Each of the six places in a centrifuge rotor needs a removable liner for a 15 ml conical tube. With 3,000 machines a year that makes 18,000.

Datum: the rotor's seat face, measured along the tube's axis.

- Tube: 16.9 mm body, so the hole must be 17.2 to 17.5 mm. Its cone starts 75.5 mm below the seat and its tip is at 97.5 mm. The cap's underside is 11.5 mm above the seat.
- Rotor: a 20.8 mm hole with a 24 mm recess at the seat. Two ribs back the liner on its outer side from 15 to 73.5 mm below.
- A short-tube adapter, 17.1 mm across, also drops in and stands on the mouth with a 20 mm shoulder.
- At 4,000 rpm the full tube pulls with about 275 N, 35° off square to the axis.
- Fingers must be able to lift it out. Autoclaved at 121 °C.

Polypropylene stands the autoclave, and 18,000 a year suits injection moulding.

The hole's tolerance sets the draft. The bore runs from 17.5 mm at the mouth to 17.2 mm where the cone starts, only 0.1° a side, so the core must be polished. Below that, the bore follows the tube's cone within about 0.3 mm, so that tip and cone are backed when the tube is pressed down.

The wall is 1.5 mm. Outside, the body is 20.5 mm below the collar, which leaves 0.15 mm a side in the rotor. The wall need not carry the tube alone, because the rotor's ribs back it.

A 23.6 mm collar, 2.5 mm thick, hangs in the recess. Above it a neck rises to 8.5 mm over the seat. That gives fingers a hold and still leaves 3 mm under the tube's cap. The mouth ends in a flat ring 1 mm wide, on which the adapter stands, with a small lead-in for tubes.

The part in CadQuery (millimetres):

```python
"""Sleeve. Hole for a 15 ml tube, 17.5 to 17.2, with a cone that carries the tube's tip and a neck to lift it by.

z runs up the tube's axis from the top of the tube's cap; the rotor's seat face is at z = -22.5.
"""

import cadquery as cq

TUBE_L = 120
TUBE_CONE = 98
SLEEVE_MOUTH = 14
SLEEVE_COLLAR = 20
SEAT = 22.5
SLEEVE_R = 10.25

# (radius, z) corners of the section
profile = [
    (0, -TUBE_L),
    (2.2, -TUBE_L),
    (8.6, -TUBE_CONE),
    (8.75, -SLEEVE_MOUTH - 0.8),
    (9.25, -SLEEVE_MOUTH),
    (SLEEVE_R, -SLEEVE_MOUTH),
    (SLEEVE_R + 0.1, -SLEEVE_COLLAR),
    (11.8, -SLEEVE_COLLAR),
    (11.8, -SEAT),
    (SLEEVE_R, -SEAT),
    (SLEEVE_R - 0.15, -TUBE_CONE),
    (3.3, -TUBE_L - 1.5),
    (0, -TUBE_L - 1.5),
]

result = cq.Workplane("XZ").polyline(profile).close().revolve(360, (0, 0, 0), (0, 1, 0))
```
